Crews drop an 11 kg battery, 226 mm wide, into a drone's bay by hand, often with gloves on, and it must arrive centred over its blade connector. The bay's aluminium side plates are 248 mm apart and 62.5 mm high, and each has two tapped M4 holes, 40 mm apart on a vertical line, 30 mm below the plate's top edge at their midpoint. A bulkhead stands 10 mm behind that line. Something is needed on either side, 80 pieces a year, to lead the pack in and take up the space without scraping its case.

Each side has 11 mm to fill. A block 10 mm thick leaves the pack 1 mm on either hand, close enough for the connector to take over and loose enough to drop by hand.

Acetal slides dry and won't scrape the case as an aluminium block would. Eighty small blocks a year don't pay for a mould, so they are milled from bar.

The block is 60 mm tall, to steer the pack over nearly the whole height of the plate, and 16 mm wide, which keeps it 2 mm off the bulkhead. Both ends have a 4 mm bevel. The upper one catches a pack that comes in off centre, and with two alike the block can't be fitted upside down. The M4 heads sit in 8 mm counterbores 4 mm deep, flush with the face, so that the pack doesn't catch on them.

The model, in FreeCAD:

```python
"""Battery guide. Lies on the bay's side plate at z = 0, with y upright in the bay; the bevel at its upper end leads the pack in from above."""

import FreeCAD as App
import Part
from FreeCAD import Vector

CLEAR = {2.5: 2.9, 3: 3.4, 4: 4.5, 5: 5.5, 6: 6.6, 8: 8.4}
GUIDE = (10, 16, 60)
GUIDE_SCREW_Z = 20
GUIDE_RAMP = 4
DOWN = Vector(0, 0, -1)
SIDES = (1, -1)


def bore(shape, places, d, depth):
    """A plain hole down from each place."""
    return shape.cut([Part.makeCylinder(d / 2, depth, p, DOWN) for p in places])


guide = Part.makeBox(GUIDE[1], GUIDE[2], GUIDE[0], Vector(-GUIDE[1] / 2, -GUIDE[2] / 2, 0))
ends = [
    e for e in guide.Edges
    if e.CenterOfMass.z > GUIDE[0] - 0.01 and abs(e.CenterOfMass.y) > GUIDE[2] / 2 - 0.01
]
guide = guide.makeChamfer(GUIDE_RAMP, ends)
screws = [Vector(0, s * GUIDE_SCREW_Z, GUIDE[0]) for s in SIDES]
guide = bore(guide, screws, CLEAR[4], GUIDE[0])
guide = bore(guide, screws, 8, 4)

result = guide
Part.show(result)
```
